A plug-in breaker module is drawn into its cabinet and locked there by its front door. Design that door; 20,000 are needed a year.

Datum: x from the middle, y rearward, z up from the module's underside.
- Pivot: 5 mm pin along x at y = -2, z = 15. Open 80° forward.
- Cabinet lip: 40 wide, top z = 4, y = -4 to -2 when shut. Closing draws the module in 8 mm; opening pushes it out.
- Hand load: up to 50 N at the top, z about 206.
- Case: 59 wide; front y = -15, but -8.5 below z = 62 and 3 in the breaker's bay, z = 63 to 113; top z = 206, but 201.3 beyond x = ±15.5.
- Pocket in the case for the lever's heel: 33 wide, radius 23.6 about the pivot, open below and, up to z = 34, in front. A lug above the front opening, its rear face at y about -4, stops the heel's tail at 80°.
- Breaker nose: 53.4 x 45, centred z = 88, face y = -13. When ON, its toggle tie reaches x = 26, centred y = -19, z = 85. Opening must pull it OFF within 8°.
- Latch hooks: x = ±15.5 to ±21.5, rear y = -8.2, top z = 204.2; they drop 3 mm. The button between them is 31 wide.
- Lights: x = 22, z = 167.5, 174.7, 181.9. Their lens, a strip 4.8 x 22.4 x 1.5, is glued in behind the face; its studs, 5.4 x 3.6, pass through it.

One moulding serves as cover, lever and interlock. PC-ABS V0 is tough and flame-retardant; the tool draws forward, with slides for the hinge bore and lifters for the catches.

- The lip's top edge bears on the toe 11 below the pin as the door comes shut, so 50 N at the top becomes 50 × 191.5 / 11 = 870 N. Its 2.8 plate alone would be overloaded; three gussets and a 2 mm root radius support it.
- A closed sole spreads this load over six cheeks, which run up behind the face as ribs.
- The front part of the sole pushes on the lip when the door opens.
- The 54.6 x 48.4 window clears the breaker. A finger on its right jamb lies behind the toggle tie and thickens toward its root.
- Catches under the top overlap the hooks by just under 2 mm, within their 3 mm drop. Ramps press the hooks down on closing.
- A scoop at the top gives the fingers a hold.

The model, in FreeCAD:

```python
"""Latch door."""

import math
import FreeCAD as App
import Part
from FreeCAD import Vector

HALF = 29.5
HEIGHT = 206
FRONT = -15
WALL = 2.2
DRAFT = 1
RIB_DRAFT = 0.6
CHIN_Y = -8.5
EAR_X = 15.5
BORE_DRAFT = 0.5
DOOR_HALF, DOOR_Z = 32.2, (23.5, 206.5)
DOOR_WALL, DOOR_FACE, DOOR_RIB = 2, 3, 2
DOOR_CROWN, DOOR_EDGE, DOOR_REAR = -24.3, -20, 0.5
SCOOP_DEPTH, SCOOP_LENGTH, SCOOP_R = 4.3, 62, 42
WINDOW = (54.6, 48.4)
LIGHT_X, LIGHTS_Z, LIGHT_HOLE = 22, [167.5 + 7.2 * k for k in range(3)], (5.6, 3.8)
HINGE = (-2, 15)
PIN_D = 5
PIN_PLAY = 0.25
HEEL_Y, HEEL_Z = -13, 7
HEEL_FACE = [(HEEL_Y - 2, DOOR_Z[0] + 1), (HEEL_Y, HEEL_Z)]
CHEEKS, CHEEK_PITCH, CHEEK_T, GUSSETS = 6, 6, 2.6, 3
KNEE_Z, KNEE_R = 29, 14  # the cheeks' throat, where the lever bends most
TOE_Y, TOE_Z, TOE_T, TOE_HALF, TOE_R = HINGE[0], 0.5, 2.8, 7, 2
TOE_ROOT, SOLE_END = (TOE_Y, HEEL_Z - 0.6), (TOE_Y + 12, HEEL_Z - 0.3)
POCKET_X = 16.5
STOP_FACE = [Vector(22.3, 5.7, 0), Vector(17, 5.8, 0)]  # on the heel's tail, from the hinge; it meets a lug in the pocket
CHEEK_Y, RIB_Y, RIBS_Z = CHIN_Y - 1.3, -12.8, (31, 45, 54, 59.5)  # cheeks and cross ribs carry the heel's load to the door's sides
CATCH_X, CATCH_Y, CATCH_Z = (16.2, 23), (-12.5, -7.9), (202.4, 204.4)  # recess for a hook under each ear
FINGER_X, FINGER_Y, FINGER_Z, FINGER_ROOT = 23.2, (-16, -13.4), (84.8, 89), -19
LENS_Y = -18.3
LENS_END = 4
DOOR_STOP_X, DOOR_DRAW, HEEL_DRAW = 25.4, 8, 22  # its stop ribs; how far back the drafts run
BUTTON_HALF = 15.5
BUTTON_Z = 201
HOOK_X = 21.5
HOOK_Z = 204.2
DEVICE_Z = 88
THROW = 72


def lean(length, angle=DRAFT):
    return length * math.tan(math.radians(angle))


def span(x0, x1, z0, z1, y0, y1, angle=0):
    """A block with these bounds at y0, narrowing by the draft angle toward y1."""
    d = lean(abs(y1 - y0), angle)
    front, back = (x0, x1, z0, z1), (x0 + d, x1 - d, z0 + d, z1 - d)
    if y1 < y0:
        y0, y1, front, back = y1, y0, back, front
    return Part.makeWedge(front[0], y0, front[2], back[2], back[0],
                          front[1], y1, front[3], back[3], back[1])


def prism_x(points, x0, x1):
    """Extrudes a polygon of (y, z) points along x."""
    corners = [Vector(x0, y, z) for y, z in points]
    return Part.Face(Part.makePolygon(corners + corners[:1])).extrude(Vector(x1 - x0, 0, 0))


def prism_z(points, z0, z1):
    """Extrudes a polygon of (x, y) points along z."""
    corners = [Vector(x, y, z0) for x, y in points]
    return Part.Face(Part.makePolygon(corners + corners[:1])).extrude(Vector(0, 0, z1 - z0))


def round_edge(solid, point, radius):
    """Fillets the edge along x that passes through (y, z)."""
    middle = Vector(0, *point)
    return solid.makeFillet(radius, [e for e in solid.Edges if e.CenterOfMass.distanceToPoint(middle) < 1e-3])


def both_sides(shape):
    return [shape, shape.mirror(Vector(0, 0, 0), Vector(1, 0, 0))]


def window_outline(width, height, radius, y):
    arcs = []
    for k, (sx, sz) in enumerate(((1, 1), (-1, 1), (-1, -1), (1, -1))):
        centre = Vector(sx * (width / 2 - radius), y, DEVICE_Z + sz * (height / 2 - radius))
        angles = [math.radians(90 * k + a) for a in (0, 45, 90)]
        arcs.append([centre + Vector(radius * math.cos(a), 0, radius * math.sin(a)) for a in angles])
    edges = []
    for arc, following in zip(arcs, arcs[1:] + arcs[:1]):
        edges += [Part.Arc(*arc).toShape(), Part.LineSegment(arc[2], following[0]).toShape()]
    return Part.Wire(edges)


def window_block(width, height, radius, y0, y1, angle):
    d = lean(y1 - y0, angle)
    return Part.makeLoft([window_outline(width, height, radius, y0),
                          window_outline(width - 2 * d, height - 2 * d, radius - d, y1)], True, True)


def door_tray(inset=0, face=0):
    """The crowned door with its finger scoop as a solid, drafted toward the back; its crown is set in by face."""
    half, edge, crown = DOOR_HALF - inset, DOOR_EDGE + face, DOOR_CROWN + face
    front, back = (half + lean(y - DOOR_REAR) for y in (edge, DOOR_DRAW))
    sweep_r = SCOOP_LENGTH ** 2 / (2 * SCOOP_DEPTH)
    corners = [Vector(front, edge, 0), Vector(back, DOOR_DRAW, 0), Vector(-back, DOOR_DRAW, 0), Vector(-front, edge, 0)]
    section = [Part.LineSegment(a, b).toShape() for a, b in zip(corners, corners[1:])]
    section.append(Part.Arc(corners[3], Vector(0, crown, 0), corners[0]).toShape())
    tray = Part.Face(Part.Wire(section)).extrude(Vector(0, 0, HEIGHT + 5))
    tray = tray.makeFillet(0.6 if inset else 1.5, [e for e in tray.Edges
                           if e.BoundBox.ZLength > 1 and abs(e.CenterOfMass.y - edge) < 1e-3])
    grow = lean(DOOR_DRAW + 1 - DOOR_REAR) - inset
    tray = tray.common(span(-40, 40, DOOR_Z[0] - grow, DOOR_Z[1] + grow, DOOR_DRAW + 1, DOOR_DRAW - 39, DRAFT))
    top = DOOR_Z[1] + 1
    circle = Part.Circle(Vector(0, DOOR_CROWN + SCOOP_DEPTH - SCOOP_R, top), Vector(0, 0, 1), SCOOP_R + inset)
    scoop = Part.Face(Part.Wire(circle.toShape())).revolve(
        Vector(0, DOOR_CROWN + SCOOP_DEPTH - sweep_r, top), Vector(-1, 0, 0), 15)
    return tray.cut(scoop)


def button_outline(y, play=0):
    half, z = BUTTON_HALF + play, BUTTON_Z + 1.5
    ellipse = Part.Ellipse(Vector(half, y, z), Vector(0, y, z + 7 + play), Vector(0, y, z))
    corners = [Vector(half, y, z), Vector(half - 0.2, y, HEIGHT + 7), Vector(0.2 - half, y, HEIGHT + 7), Vector(-half, y, z)]
    edges = [Part.ArcOfEllipse(ellipse, math.pi, 2 * math.pi).toShape()]
    edges += [Part.LineSegment(a, b).toShape() for a, b in zip(corners, corners[1:])]
    return Part.Wire(edges)


def light_hole(z):
    """An upright slot through the face."""
    y, r = DOOR_CROWN - 1, LIGHT_HOLE[1] / 2
    s = LIGHT_HOLE[0] / 2 - r
    a, b = Vector(LIGHT_X + r, y, z + s), Vector(LIGHT_X - r, y, z + s)
    c, d = Vector(LIGHT_X - r, y, z - s), Vector(LIGHT_X + r, y, z - s)
    outline = Part.Wire([
        Part.Arc(a, Vector(LIGHT_X, y, z + s + r), b).toShape(),
        Part.LineSegment(b, c).toShape(),
        Part.Arc(c, Vector(LIGHT_X, y, z - s - r), d).toShape(),
        Part.LineSegment(d, a).toShape(),
    ])
    return Part.Face(outline).extrude(Vector(0, LENS_Y - y, 0))


def door_outside():
    face = DOOR_CROWN - 1
    # recesses for the circuit's labels
    fields = [span(x - 8.7, x + 8.7, 114, 138, face, face + 8) for x in (-18.2, 0, 18.2)]
    label = span(-18, 18, 28.5, 42.5, face, face + 8)
    fields.append(label.makeFillet(1, [e for e in label.Edges if e.BoundBox.YLength > 1]))
    inner = door_tray(0.3, 0.3)
    door = door_tray().cut([field.cut(inner) for field in fields])
    door = door.cut(window_block(*WINDOW, 0.8, face, FINGER_Y[0], DRAFT))
    # the finger thickens toward the jamb
    finger = prism_z([(FINGER_X, FINGER_Y[0]), (WINDOW[0] / 2, FINGER_ROOT), (WINDOW[0] / 2, FINGER_Y[0])], *FINGER_Z)
    door = door.fuse(finger).removeSplitter()
    # the finger's ramp lies along the tie
    front, rear, z = FINGER_ROOT, FINGER_Y[1], FINGER_Z[0]
    ramp = prism_x([(front - 0.3, z - 1), (rear - 0.6, z - 0.8), (rear - 0.6, z),
                    (front - 0.3, z + lean(rear - front - 0.3, THROW / 2))], FINGER_X - 1, WINDOW[0] / 2 - 0.3)
    door = door.cut(ramp)
    door = door.cut([light_hole(z) for z in LIGHTS_Z])
    button = Part.makeLoft([button_outline(face, 1), button_outline(DOOR_DRAW + 1, 0.55)], True, True)
    return door.cut(button)


def door_toe():
    """Stands under the heel's sole on a round root, with gussets behind it."""
    pitch = (2 * TOE_HALF - CHEEK_T) / (GUSSETS - 1)
    side = prism_x([(TOE_Y, HEEL_Z), (TOE_Y, TOE_Z), (TOE_Y + TOE_T, TOE_Z), (SOLE_END[0], HEEL_Z)],
                   -TOE_HALF - 1, TOE_HALF + 1)
    gussets = []
    for k in range(GUSSETS):
        x = pitch * (k - (GUSSETS - 1) / 2)
        gusset = span(x - CHEEK_T / 2, x + CHEEK_T / 2, 0, HEEL_Z + 1, TOE_Y, SOLE_END[0], BORE_DRAFT)
        gussets.append(gusset.common(side))
    toe = prism_x([HEEL_FACE[1], TOE_ROOT, (TOE_Y, TOE_Z), (TOE_Y + TOE_T, TOE_Z), (TOE_Y + TOE_T, HEEL_Z)],
                  -TOE_HALF, TOE_HALF)
    toe = round_edge(toe, TOE_ROOT, TOE_R)
    return toe.fuse(gussets).removeSplitter()


def door_heel():
    """Lever below the hinge, on cheeks that run up behind the face as ribs; their tails stop the open door."""
    tip, knee = (Vector(*HINGE, 0) + point for point in STOP_FACE)
    root = DOOR_CROWN + DOOR_WALL
    side = prism_x([(root, DOOR_Z[0] + 1), *HEEL_FACE, TOE_ROOT, SOLE_END, (tip.x - 1, HEEL_Z), (tip.x, tip.y), (knee.x, knee.y),
                    (CHEEK_Y, KNEE_Z), (CHEEK_Y, RIBS_Z[1]), (RIB_Y, RIBS_Z[-1]), (root, RIBS_Z[-1])], -POCKET_X, POCKET_X)
    side = round_edge(side, (CHEEK_Y, KNEE_Z), KNEE_R)
    cheeks = []
    for k in range(CHEEKS):
        x = CHEEK_PITCH * (k - (CHEEKS - 1) / 2)
        # the outer two carry most, and stay thick behind the label
        top = RIBS_Z[1] - 3 if k in (0, CHEEKS - 1) else DOOR_Z[0] + 1.5
        cheek = span(x - CHEEK_T / 2, x + CHEEK_T / 2, -1, top, root, HEEL_DRAW, BORE_DRAFT)
        rib = span(x - DOOR_RIB / 2, x + DOOR_RIB / 2, 0, DEVICE_Z, root, HEEL_DRAW, BORE_DRAFT)
        cheeks.append(cheek.fuse(rib).removeSplitter().common(side))
    # front wall; the sole spreads the toe's load over all the cheeks
    reach = CHEEK_PITCH * (CHEEKS - 1) / 2
    wall = prism_x([*HEEL_FACE, TOE_ROOT, SOLE_END, (SOLE_END[0], SOLE_END[1] + WALL), (HEEL_Y + WALL - 0.3, HEEL_Z + WALL + 0.1),
                    (HEEL_FACE[0][0] + WALL, HEEL_FACE[0][1])], -reach, reach)
    return wall.fuse(cheeks + [door_toe()]).removeSplitter()


def hinge_bore(reach=HALF):
    return Part.makeCylinder((PIN_D + PIN_PLAY) / 2, 2 * reach, Vector(-reach, *HINGE), Vector(1, 0, 0))


hollow = door_tray(DOOR_WALL, DOOR_FACE)
# window frame
hollow = hollow.cut(window_block(WINDOW[0] + 2.8, WINDOW[1] + 3.2, 1.5, DOOR_CROWN, FRONT - 1.2, RIB_DRAFT))
# cross ribs
hollow = hollow.cut([span(-DOOR_HALF, DOOR_HALF, z - DOOR_RIB / 2, z + DOOR_RIB / 2, DOOR_CROWN, RIB_Y, BORE_DRAFT)
                     for z in RIBS_Z])
# interlock finger
hollow = hollow.cut(span(FINGER_X, DOOR_HALF, *FINGER_Z, FINGER_Y[1], DOOR_CROWN, -RIB_DRAFT))
# ribs that stop the door on the housing
hollow = hollow.cut(both_sides(span(DOOR_STOP_X, DOOR_STOP_X + 1.5, 118, 196,
                                    DOOR_CROWN, FRONT + lean(DOOR_STOP_X), RIB_DRAFT)))
# seat of the lens
hollow = hollow.cut(span(LIGHT_X - 3.2, DOOR_STOP_X + 0.7, LIGHTS_Z[0] - LENS_END - 0.5, LIGHTS_Z[2] + LENS_END + 0.5,
                         DOOR_CROWN, LENS_Y))
# catches under the ears
catches = []
for x0, x1 in ((BUTTON_HALF - 1, CATCH_X[0] + 2), (HOOK_X - 1.6, HOOK_X + 0.2)):
    catches += both_sides(span(x0, x1, CATCH_Z[0] - 0.2, HEIGHT + 1, DOOR_CROWN, DOOR_REAR - 2, RIB_DRAFT))
hollow = hollow.cut(catches)
# their ramps press the hooks down as the door shuts
ramps = prism_x([(CATCH_Y[1] + 0.7, CATCH_Z[0] - 0.3), (DOOR_REAR, CATCH_Z[0] - 0.3), (DOOR_REAR, HOOK_Z), (DOOR_REAR - 2.3, HOOK_Z)],
                -CATCH_X[1] - 2, CATCH_X[1] + 2)
recesses = both_sides(span(*CATCH_X, CATCH_Z[0] - 1, CATCH_Z[1], *CATCH_Y))
# the ears' lead-in over the housing's roof
lead_in = prism_z([(s * (EAR_X + x), DOOR_REAR + y) for s in (1, -1) for x, y in ((0, -2.7), (2, 1.3))[::s]],
                  CATCH_Z[0], HEIGHT + 1)
# the bottom is open round the housing's chin
edges = [(DOOR_HALF - DOOR_WALL + lean(y - DOOR_REAR), y) for y in (RIB_Y, DOOR_DRAW)]
bottom = prism_z(edges + [(-x, y) for x, y in edges[::-1]], 0, DOOR_Z[0] + 4)
# rear edge
rear_edge = prism_x([(-7, DOOR_Z[0] - 0.5), (DOOR_DRAW, 0), (DOOR_DRAW, HEIGHT + 1), (DOOR_REAR, HEIGHT + 1), (DOOR_REAR, 27)],
                    -DOOR_HALF - 1, DOOR_HALF + 1)
hollow = hollow.fuse([ramps, *recesses, lead_in, bottom, rear_edge]).removeSplitter()

door = door_outside().cut(hollow)
door = door.fuse(door_heel()).removeSplitter()
door = door.cut(hinge_bore())

result = door
Part.show(result)
```
